Compressed air enters a hollow spindle through a fixed sleeve, between two lip seals. This part keeps one seal from being blown out of its seat.

- Datum: the end face of the ball bearing next to the sleeve.
- The seal is 26 mm outside and 4 mm wide. It lies at the bottom of a 26 mm bore in the sleeve, its outer face 5 mm from the datum.
- The sleeve's own end is 2 mm from the datum. Sleeve and bearing share a 32 mm housing bore, and the bearing's outer ring is held on its far side.
- The spindle, hardened steel, is at most 19.96 mm across here and turns at 375 rpm. The bearing's inner ring is 20.4 mm across its shoulder and turns with it. Touch neither.
- Load: 0.6 MPa on the seal, about 130 N toward the bearing.
- Greased, no syrup. 120 a year.

The 130 N has to go from the seal's case to the bearing's outer ring, which is already held. A flanged ring between them does that with no screw or circlip.

The flange fills the 2 mm between sleeve and bearing and is 31.96 mm across, so the housing centres it. The spigot reaches 3 mm further into the sleeve, 5 mm in all, and meets the seal. At 25.9 mm it slides into the bore with 0.05 mm a side, and a small chamfer helps it in.

The bore is 22 mm. That clears the spindle by at least 1 mm and the inner ring by 0.8 mm, and leaves a spigot wall just under 2 mm. The pressure on its end is about 130 / 123 mm² = 1.1 MPa, which is nothing.

It is turned from phosphor bronze bar in one chucking. Bronze won't score the spindle if the two touch during assembly.

CAD program (OpenSCAD, mm):

```openscad
// Seal gland. Between sleeve and bearing, it holds a seal in its seat against the air.

$fn = 96;

SEAL_D = 26;
SEAL_W = 4;
SEAL_DEEP = 9;
GLAND_T = 2;

BORE_R = 11;
FLANGE_R = 15.98;
LEAD_IN = 0.3;

spigot = SEAL_D / 2 - 0.05;
length = SEAL_DEEP - SEAL_W;

rotate_extrude()
    polygon([
        [BORE_R, 0],
        [FLANGE_R, 0],
        [FLANGE_R, GLAND_T],
        [spigot, GLAND_T],
        [spigot, length - LEAD_IN],
        [spigot - LEAD_IN, length],
        [BORE_R, length]
    ]);
```
